Inside a robot's forearm, four cables leave a tube that turns with the forearm by 185° each way. They must be held at the tube's mouth, so that all the twist is taken by the free length behind it and none reaches the plugs ahead.

The tube ends in a round cup, 22 mm across and 8 mm deep, on the tube's axis. Below the cup the bore is 15 mm. The tube is aluminium.

Two of the cables are 5 mm across and lie side by side. The other two are 4.5 mm and lie on top of them. All are soft braided bundles whose far ends are already fixed elsewhere in the harness, so nothing can be threaded over them.

There is room for two fingers at the cup, but not for a tool. The place is dry and dusty. The quantity is 300 a year.

With no room for a tool, the holder must push in by hand and stay there. A disc of nitrile rubber, 23 mm across in a 22 mm cup, does that: the cup presses it in by 0.5 mm all round and passes the squeeze on to the cables. At 8 mm thick it fills the cup and rests on the step round the 15 mm bore.

The four cables make a bundle 10 mm wide and 5 + 4.5 = 9.5 mm high. The slot is 9 × 9.5 mm, with its longer side along the bundle's width, so it nips the bundle by 0.5 mm each way: 10 − 9.5 across and 9.5 − 9 in height. A slot with 2 mm corners, rather than a round hole, also keeps the bundle from turning in the rubber, which would let twist through.

A 0.5 mm slit runs from slot to rim, and the disc opens there to go round the cables. Water-jet cutting from sheet gives the whole shape without tooling, and leaves no char on rubber this thick.

The part in OpenSCAD (millimetres):

```openscad
// Forearm grommet.

$fn = 96;

GROMMET = 8;
GROMMET_SQUEEZE = 0.5;
GROMMET_SLIT = 0.5;
GROMMET_SLOTS = [[26.5, 10], [9, 9.5]];  // they grip ten and four cables
J4_SLEEVE_CUP = 22;
FAR = 300;  // beyond any piece

module rounded(size, r) {
    offset(r = r)
        square([size[0] - 2 * r, size[1] - 2 * r], center = true);
}

slot = GROMMET_SLOTS[1];
r = 2;

linear_extrude(GROMMET)
    difference() {
        circle(d = J4_SLEEVE_CUP + 2 * GROMMET_SQUEEZE);
        rounded(slot, r);
        translate([-GROMMET_SLIT / 2, 0])
            square([GROMMET_SLIT, FAR]);
    }
```
